- Job: send and receive at 2.4 GHz for a toy flown up to 15 m from its handset, indoors.
- Datum: the top face of a 0.8 mm circuit board, on the axis of a 0.7 mm plated hole. A matching coil and capacitor feed the hole.
- The board has broad copper planes; the aerial should stand away from them.
- Room: straight down to a plastic floor 19.2 mm below the datum. Down there one lane leads sideways, 12 mm long from the hole's axis, between a rib and the bay's wall.
- Live solder joints hang under the board nearby.
- It is soldered before the board is lowered into the body, and must keep its shape in a 1.5 m fall.
- 200,000 a year.

A quarter wave at 2.44 GHz is 30.7 mm, but only 18.4 mm is free below the board. The wire therefore drops square to the copper planes for 17.5 mm below the board, then turns once and runs 10 mm along the free lane. Measured round the bend it is 27.7 mm long, and the matching parts at the feed make up the difference.

I chose hard phosphor-bronze spring wire, 0.5 mm thick, which enters the 0.7 mm hole easily and keeps its shape in handling and in the 1.5 m fall. If the toy lands on its side and stops within 5 mm, it takes 300 g on average and about 600 g at the peak. That bends the wire under the board with 1.7 and 3.4 N mm, or 140 and 280 MPa. Soft enamelled copper yields at 70 to 100 MPa and would stay bent; the spring wire yields above 500 MPa and springs back. It is enamelled after bending, on all but its soldered end. Enamel keeps it from shorting on a solder joint if it is pushed aside. The bend has a 1.5 mm radius, three times the wire's thickness, so the hard wire doesn't crack as it is bent. The foot clears the floor by 0.65 mm. One bend in one plane suits a simple wire former.

CAD program (CadQuery, mm):

```python
"""Aerial. Hard phosphor-bronze spring wire, enamelled after bending on all but its soldered end. It starts at the board's top and hangs down in the bay's empty side."""

import cadquery as cq

BOARD_T = 0.8
AERIAL_D = 0.5
AERIAL_DROP = 17.5
AERIAL_RUN = 10
AERIAL_BEND = 1.5

low = -BOARD_T - AERIAL_DROP
path = (
    cq.Workplane("YZ")
    .moveTo(0, 0)
    .lineTo(0, low + AERIAL_BEND)
    .tangentArcPoint((-AERIAL_BEND, low), relative=False)
    .lineTo(-AERIAL_RUN, low)
)
aerial = cq.Workplane("XY").circle(AERIAL_D / 2).sweep(path)

result = aerial
```
